Front closure of a 25 mm air cylinder, two per slide, 2,400 a year. All depths are from the body's front face.

The body has a 26 mm counterbore 21 mm deep, then a 30° cone down to the 25 mm bore. A brass rod bearing sits in front of the cover with its back at 16.2 mm; its spigot, 18 mm in diameter and 1.3 mm long, enters the cover. A circlip holds both. The 12 mm rod passes through, with a lip seal 18 x 12 x 4 mm that the spigot traps. An O-ring, 22 x 1.5 mm, seals in the 25 mm bore.

At full stroke an 18 mm urethane washer on the rod must land on the cover exactly 30 mm deep. A 4.2 mm air hole enters from the side, centred at 30.5 mm, and must stay open. Round the hole the bore widens to 27 mm and ramps back to 25 mm at 26.5 and 34.5 mm. Air up to 7 bar, proof 10.5; the landing piston pushes with 344 N plus its share of 0.3 J.

The bearing and the landing point fix the length: 30 − 16.2 = 13.8 mm. I turn the cover from 6061-T6 bar and anodise it. Bore, seal room and flange are cut in one chucking, so they run true to each other.

The landing end would partly cover the air hole, so its first 3.5 mm are a nose of 22 mm, with a ring of at least 1.5 mm for the air around it. The washer's whole rim still lands on it.

Behind the nose a 24.9 mm pilot carries the O-ring groove, root 22.6 mm: the 1.5 mm cord has 1.2 mm of space. The groove lies 23 to 25 mm deep in the body, past the cone, so the ring seals in the finished bore.

The 25.9 mm flange ends 0.1 mm short of its seat, so the circlip always goes in. The seal room is 5.5 mm deep for 5.3 mm of seal and spigot. The bore of 12.2 mm leaves guiding the rod to the brass bearing.

The part in build123d (millimetres):

```python
"""Rod cover. Origin: the nose, 30 mm deep in the body, where the urethane washer (the bumper) lands; +Z points to the body's front face. Air from the side hole flows round the nose."""

import math
from build123d import *

STROKE = 30
BREAK = 0.3  # broken edges and mouths
BODY_L = 100
BORE = 25
SEAT_D = 26
FRONT_SEAT = 21
LEAD_ANGLE = 30  # cone from seat to bore: leads the O-ring in and stops the cover
LEAD_L = (SEAT_D - BORE) / 2 / math.tan(math.radians(LEAD_ANGLE))
CLIP_T = 1.2
FRONT_CLIP = 10
TABLE_L = 102
TABLE_X = 0.5
PLATE_X = TABLE_X + TABLE_L
ROD_L = 65
BUMPER_T = 4
RING_T = 5
RING_RECESS = 3.5
ROD_X = PLATE_X - RING_T + RING_RECESS - ROD_L  # the rod's shoulder
CAP_D, PILOT_D, CAP_PLAY = 25.9, 24.9, 0.1  # the flanges end CAP_PLAY before their seats do, so that the circlips go in
COVER_GROOVE_D = 22.6
COVER_GROOVE_W = 2
COVER_GROOVE_AT = 5
SUPPORT_FRONT_X = BODY_L - FRONT_CLIP - CLIP_T
COVER_X = ROD_X + BUMPER_T + STROKE  # the bumper meets the cover's nose at full stroke
COVER_NOSE_D, COVER_NOSE_L, COVER_BORE = 22, 3.5, 12.2
ROD_SEAL_D = 18
ROD_SEAL_ROOM = 5.5
SUPPORT_T = 5
COVER_L = SUPPORT_FRONT_X - SUPPORT_T - COVER_X
COVER_FLANGE_AT = BODY_L - FRONT_SEAT - COVER_X + CAP_PLAY
BELOW = (Align.CENTER, Align.CENTER, Align.MAX)


def facing(way, *points):
    """Places for holes that enter a face which looks that way."""
    return Locations(*[Plane(origin=point, z_dir=way) for point in points])


def plain_hole(d, depth, mouth=None):
    """A hole with a 45 degree lead-in."""
    lead = (mouth - d) / 2 if mouth else BREAK
    Hole(d / 2, depth)
    Cone(d / 2, d / 2 + lead, lead, align=BELOW, mode=Mode.SUBTRACT)


def half_section(points):
    """A turned piece's section from (radius, z) corners."""
    with BuildSketch(Plane.XZ) as section:
        with BuildLine():
            Polyline(*points, close=True)
        make_face()
    return section.sketch


def ring_groove(outside_d, root_d, start, width):
    return [(outside_d / 2, start), (root_d / 2, start), (root_d / 2, start + width), (outside_d / 2, start + width)]


def o_ring_groove(at):
    return ring_groove(PILOT_D, COVER_GROOVE_D, at, COVER_GROOVE_W)


r, pilot, nose = CAP_D / 2, PILOT_D / 2, COVER_NOSE_D / 2
with BuildPart() as cover:
    revolve(half_section([(0, 0), (nose - BREAK, 0), (nose, BREAK), (nose, COVER_NOSE_L), (pilot - BREAK, COVER_NOSE_L), (pilot, COVER_NOSE_L + BREAK),
                          *o_ring_groove(COVER_GROOVE_AT), (pilot, COVER_FLANGE_AT - LEAD_L), (r, COVER_FLANGE_AT),
                          (r, COVER_L - BREAK), (r - BREAK, COVER_L), (0, COVER_L)]), Axis.Z)
    with Locations((0, 0, COVER_L)):
        plain_hole(ROD_SEAL_D, ROD_SEAL_ROOM, ROD_SEAL_D + 1)
    with facing((0, 0, -1), (0, 0, 0)):
        plain_hole(COVER_BORE, COVER_L)

result = cover.part
```
